- Moving plate of a ball-screw slide. One design serves two slides in each furnace: a heater lift and a loader.
- Datum: the screw's axis and the plate's mid-height.
- Guide blocks: four, 34 wide × 60 mm high, centred at ±55 mm across and ±32 mm in height. Their faces lie 21 mm ahead of the axis, each with four M4 threads at 26 × 26 mm. The left pair must be aligned by its outer edges.
- Ball nut housing: 68 × 40 mm, face level with the blocks', M5 threads at ±25 and ±12 mm.
- Loads bolt to the front with M5 screws at ±77 mm: at heights ±50 mm on the lift, at −50 and +20 mm on the loader.
- The lift's cover strip, ±64 mm wide, runs 35.5 mm ahead of the axis.
- Switch flag on the right edge: two M3 screws, 16 mm apart about mid-height.
- If the heater jams, 1,360 N acts along the travel, 223 mm ahead of the axis.
- Greased, indoors; 80 a year.

A jam turns the plate with 1,360 N × 0.223 m = 303 N m. The guide blocks, 64 mm apart in height, answer with 303 / 0.064 / 2 = 2.4 kN each, or 0.6 kN for each M4 screw.

The plate is milled from 6061-T6 and anodised. The blocks' seat and the shoulder beside it are finished last. That shoulder, 1.5 mm high, touches the left blocks' outer edges and sets the plate parallel to the rail.

At 124 mm high it just covers both rows of blocks. It is 10 mm thick, which leaves 4.5 mm to the cover strip. Block and housing screws have sunk heads, since the parts bolted on in front lie over them.

Six M5 threads at ±77 mm serve both slides. They stand outside the cover strip and the blocks, yet only 9 to 10 mm from the nearest block screws, so the load hardly bends the plate. On the lift the jam acts 192 mm ahead of the joint and pulls each upper one with about 1,360 × 192 / 100 / 2 = 1.3 kN.

The model, in OpenSCAD:

```openscad
// Carriage.

$fn = 96;
eps = 0.01;

SIDES = [-1, 1];
PITCH_M3 = 0.5;
CLEAR_M4 = 4.5;
CLEAR_M5 = 5.5;
COUNTERBORE_M4 = 8;
COUNTERBORE_M5 = 10;
RAIL_SEAT = 7;
RAIL_X = 55;
DATUM_H = 1.5;
BLOCK_W = 34;
BLOCK_H = 28;
BLOCK_PITCH = 26;
BLOCK_Z = 32;
CARRIAGE_W = 168;
CARRIAGE_H = 124;
CARRIAGE_T = 10;
CARRIAGE_BACK = RAIL_SEAT - BLOCK_H;
CARRIAGE_FRONT = CARRIAGE_BACK - CARRIAGE_T;
CARRIAGE_HOLES = [for (a = SIDES, b = SIDES) [a * 77, b * 50]];
APRON_HOLES = [for (a = SIDES) [a * 77, 20]];  // the loader's upper pair, as its load covers the holes at +50
HOUSING_HOLES = [for (a = SIDES, b = SIDES) [a * 25, b * 12]];
BLOCK_HOLES = [for (a = SIDES, b = SIDES) [a * BLOCK_PITCH / 2, b * BLOCK_PITCH / 2]];
BLOCKS = [for (a = SIDES, b = SIDES) [a * RAIL_X, b * BLOCK_Z]];
FLAG_PITCH = 16;

// A hole cutter along +z, with its mouth at z = 0.
module hole(d, depth) {
    translate([0, 0, -eps])
        cylinder(d = d, h = depth + eps);
}

// Blind thread, with the tap drill three pitches deeper.
module tapped(m, pitch, depth) {
    hole(m, depth);
    hole(m - pitch, depth + 3 * pitch);
}

module counterbored(clear, bore, sink, depth) {
    hole(clear, depth + eps);
    hole(bore, sink);
}

// Places cutters on the front face, pointing back.
module from_front(points) {
    for (p = points)
        translate([p[0], CARRIAGE_FRONT, p[1]])
            rotate([-90, 0, 0])
                children();
}

module carriage() {
    difference() {
        union() {
            translate([-CARRIAGE_W / 2, CARRIAGE_FRONT, -CARRIAGE_H / 2])
                cube([CARRIAGE_W, CARRIAGE_T, CARRIAGE_H]);
            translate([-CARRIAGE_W / 2, CARRIAGE_FRONT, -CARRIAGE_H / 2])
                cube([CARRIAGE_W / 2 - RAIL_X - BLOCK_W / 2, CARRIAGE_T + DATUM_H, CARRIAGE_H]);
        }
        from_front([for (p = BLOCKS, q = BLOCK_HOLES) p + q])
            counterbored(CLEAR_M4, COUNTERBORE_M4, 4.5, CARRIAGE_T);
        from_front(HOUSING_HOLES)
            counterbored(CLEAR_M5, COUNTERBORE_M5, 5.5, CARRIAGE_T);
        from_front(concat(CARRIAGE_HOLES, APRON_HOLES))
            hole(5, CARRIAGE_T + DATUM_H + eps);
        for (b = SIDES)
            translate([CARRIAGE_W / 2, CARRIAGE_BACK - CARRIAGE_T / 2, b * FLAG_PITCH / 2])
                rotate([0, -90, 0])
                    tapped(3, PITCH_M3, 8);
    }
}

carriage();
```
